Two gripper fingers slide in line on this guide, which is bolted to the front of an aluminium housing 27.6 mm thick. Measured from the middle of the seating face, with y along the travel, M3 screws sit at y ±18, z ±10.5, and 3 mm dowels stand 3 mm proud at z ±10.5; two lever arms, 5.8 mm thick with 4.5 mm ball tips, pass through and swing between y 10.4 and 15.7 on each side; each finger has a foot 10 mm wide whose underside is 5.3 mm out, carried by two rows of six 2.5 mm balls, 3.1 mm apart as fitted but free to close up, at z ±5.3, 7.4 mm out, and the feet reach y ±25.3 when open. A finger may see 147 N outward, or 66 N sideways or along the travel 24.6 mm beyond the balls, in dry, unsealed surroundings, and 20,000 guides are needed a year.

Sideways load puts 66 × 24.6/10.6 = 153 N on a row, or 26 N a ball, plus 66/6 = 11 N across in the row that the finger is pressed against. The same load along the travel is worse: the lever's tip holds the foot 6.7 mm out, 25.3 mm below the load, and rolling closes the gaps in a row. With the balls touching, the end ones, 6.25 mm from the middle of their row, take 66 × 25.3 × 6.25/219 = 48 N each, where 219 mm² is the sum of the twelve balls' squared distances from that middle. Small balls dent soft steel, so the guide is 420 stainless, milled from flat bar, hardened right through and ground on base, dowel holes and raceways.

It measures 50 × 27.5 × 9.5 mm. The channel is 11.8 mm wide, which clears the feet by 0.9 mm a side, and its floor is 5 mm thick, 0.3 mm below them. The raceways are gothic arches of 1.35 mm radius, touching each ball at 45° on two flanks. About 0.95 mm of steel stands between a raceway's root and the screw counterbores, enough for the quench; outside them only 0.4 mm is left, but no ball bears there. Two windows of 12 × 6.6 mm let the levers through. Dowel holes of 3.04 mm slip over the pins. A shallow groove marks the lower flank.

The part in FreeCAD (millimetres):

```python
"""Guide. The origin lies in the middle of the face that seats on the body."""

from math import radians, sqrt, tan
import FreeCAD as App
import Part
from FreeCAD import Vector

POINT = 140  # carbide drill
EDGE = 0.3  # edge break and lead-in
REAM_STOCK, REAM_ROOM = 0.2, 0.8  # the pilot under a blind reamed hole
GUIDE_H, GUIDE_L, GUIDE_W, GUIDE_R, GUIDE_EDGE = 9.5, 50, 27.5, 0.5, 0.15
CHANNEL_W, FLOOR_T = 11.8, 5
FLUTE_L, FLUTE_D, FLUTE_DEPTH = 46, 2.5, 0.5  # round groove that marks the lower flank
FLUTE_H, FLUTE_Z = GUIDE_H / 2, FLUTE_DEPTH - (GUIDE_W + FLUTE_D) / 2
WINDOW_L, WINDOW_W, WINDOW_PITCH = 12, 6.6, 25
SCREW_PITCH_Y, SCREW_PITCH_Z, COUNTERBORE_D, COUNTERBORE_DEPTH = 36, 21, 5.7, 3.3  # ISO 4762 M3
SCREW_HOLE_D = 3.4
DOWEL_D = 3
DOWEL_OUT = 3
DOWEL_HOLE_D, DOWEL_HOLE_DEPTH = DOWEL_D + 0.04, DOWEL_OUT + 0.5  # a slip fit in the guide
BALL_D = 2.5
BALL_PRELOAD = 0.001  # across each ball, so light that the gripper's opening spring can skid a row of balls that has crept; each finger's set is picked from grade 10 balls in gauges 0.001 apart
RACE_H, RACE_Z = 7.4, 5.3  # set in so far that 0.9 of steel stands between root and counterbore in the quench
RACE_R = 0.54 * BALL_D  # flanks of the gothic arch
RACE_FLANK = (BALL_D - BALL_PRELOAD) / 2  # from the ball's centre
RACE_SHIFT = (RACE_R - RACE_FLANK) / sqrt(2)  # of the flanks' centres, for contact at 45 degrees
RELIEF_R, RELIEF_AT, EDGE_RELIEF_AT = 0.75, 0.65, 0.72  # the wheel's run-out at the root and the edges
SIDES = (1, -1)
SCREWS = [(a * SCREW_PITCH_Y / 2, b * SCREW_PITCH_Z / 2) for a in SIDES for b in SIDES]
DOWELS = [(0, s * SCREW_PITCH_Z / 2) for s in SIDES]
X, Y, Z = Vector(1, 0, 0), Vector(0, 1, 0), Vector(0, 0, 1)


def turned(profile):
    """The solid that (radius, height) points sweep about the Z axis."""
    points = [Vector(r, 0, h) for r, h in profile]
    return Part.Face(Part.makePolygon(points + points[:1])).revolve(Vector(0, 0, 0), Z, 360)


def hole(at, inward, *steps):
    """The room of a countersunk hole of (diameter, depth) steps that ends in a drill's point."""
    profile, top = [(0, 0), (steps[0][0] / 2 + EDGE, 0)], EDGE
    for diameter, depth in steps:
        radius = diameter / 2
        profile += [(radius, top), (radius, depth)]
        top = depth
    room = turned(profile + [(0, top + radius / tan(radians(POINT / 2)))])
    room.Placement = App.Placement(at, App.Rotation(Z, inward))
    return room


def reamed(at, inward, size, depth):
    """The room of a blind hole that is reamed or ground, and of its pilot."""
    return hole(at, inward, (size, depth), (round(size - REAM_STOCK, 1), depth + REAM_ROOM))


def raceway(x, z):
    """The room of a ball track: two gothic arches, one in each mate, that touch a ball at four points."""

    def rod(radius, dx, dz):
        return Part.makeCylinder(radius, GUIDE_L, Vector(x + dx, -GUIDE_L / 2, z + dz), Y)

    track = rod(BALL_D, 0, 0)
    for a in SIDES:
        for b in SIDES:
            track = track.common(rod(RACE_R, a * RACE_SHIFT, b * RACE_SHIFT))
    reliefs = [rod(RELIEF_R, 0, s * RELIEF_AT) for s in SIDES]
    reliefs += [rod(RELIEF_R, s * EDGE_RELIEF_AT, 0) for s in SIDES]
    return track.fuse(reliefs)


guide = Part.makeBox(GUIDE_H, GUIDE_L, GUIDE_W, Vector(-GUIDE_H, -GUIDE_L / 2, -GUIDE_W / 2))
guide = guide.makeFillet(GUIDE_R, [e for e in guide.Edges if abs(e.Length - GUIDE_H) < 1e-6])
guide = guide.makeChamfer(GUIDE_EDGE, [e for e in guide.Edges if e.BoundBox.XLength < 0.01])

# channel and raceways
wall = [(-FLOOR_T, CHANNEL_W / 2), (GUIDE_EDGE - GUIDE_H, CHANNEL_W / 2), (-GUIDE_H, CHANNEL_W / 2 + GUIDE_EDGE)]
points = [Vector(x, -GUIDE_L / 2, z) for x, z in wall + [(x, -z) for x, z in reversed(wall)]]
channel = Part.Face(Part.makePolygon(points + points[:1])).extrude(Y * GUIDE_L)
corners = [e for e in channel.Edges if abs(e.Length - GUIDE_L) < 1e-6 and e.CenterOfMass.x > -FLOOR_T - 0.01]
guide = guide.cut(channel.makeFillet(GUIDE_R, corners))
for s in SIDES:
    guide = guide.cut(raceway(-RACE_H, s * RACE_Z))

# flank groove
r, end = FLUTE_D / 2, FLUTE_L / 2
centre = Vector(-FLUTE_H, 0, FLUTE_Z)
tip, shoulder = Vector(0, end + r, 0), Vector(r, end, 0)
low_tip, low_shoulder = Vector(0, -end - r, 0), Vector(r, -end, 0)
bend, low_bend = Vector(r / sqrt(2), end + r / sqrt(2), 0), Vector(r / sqrt(2), -end - r / sqrt(2), 0)
flute = Part.Wire([
    Part.LineSegment(centre + tip, centre + low_tip).toShape(),
    Part.Arc(centre + low_tip, centre + low_bend, centre + low_shoulder).toShape(),
    Part.LineSegment(centre + low_shoulder, centre + shoulder).toShape(),
    Part.Arc(centre + shoulder, centre + bend, centre + tip).toShape(),
])
guide = guide.cut(Part.Face(flute).revolve(centre, Y, 360))

# lever windows
r, end = WINDOW_W / 2, (WINDOW_L - WINDOW_W) / 2
for s in SIDES:
    y = s * WINDOW_PITCH / 2
    a, b = Vector(0, y - end, -r), Vector(0, y + end, -r)
    c, d = Vector(0, y + end, r), Vector(0, y - end, r)
    window = Part.Wire([
        Part.LineSegment(a, b).toShape(),
        Part.Arc(b, Vector(0, y + WINDOW_L / 2, 0), c).toShape(),
        Part.LineSegment(c, d).toShape(),
        Part.Arc(d, Vector(0, y - WINDOW_L / 2, 0), a).toShape(),
    ])
    guide = guide.cut(Part.Face(window).extrude(X * -FLOOR_T))

for place in SCREWS:
    at = Vector(-GUIDE_H, *place)
    guide = guide.cut(Part.makeCylinder(SCREW_HOLE_D / 2, GUIDE_H, at, X))
    guide = guide.cut(Part.makeCylinder(COUNTERBORE_D / 2, COUNTERBORE_DEPTH, at, X))
for place in DOWELS:
    guide = guide.cut(reamed(Vector(0, *place), Vector(-1, 0, 0), DOWEL_HOLE_D, DOWEL_HOLE_DEPTH))

result = guide
Part.show(result)
```
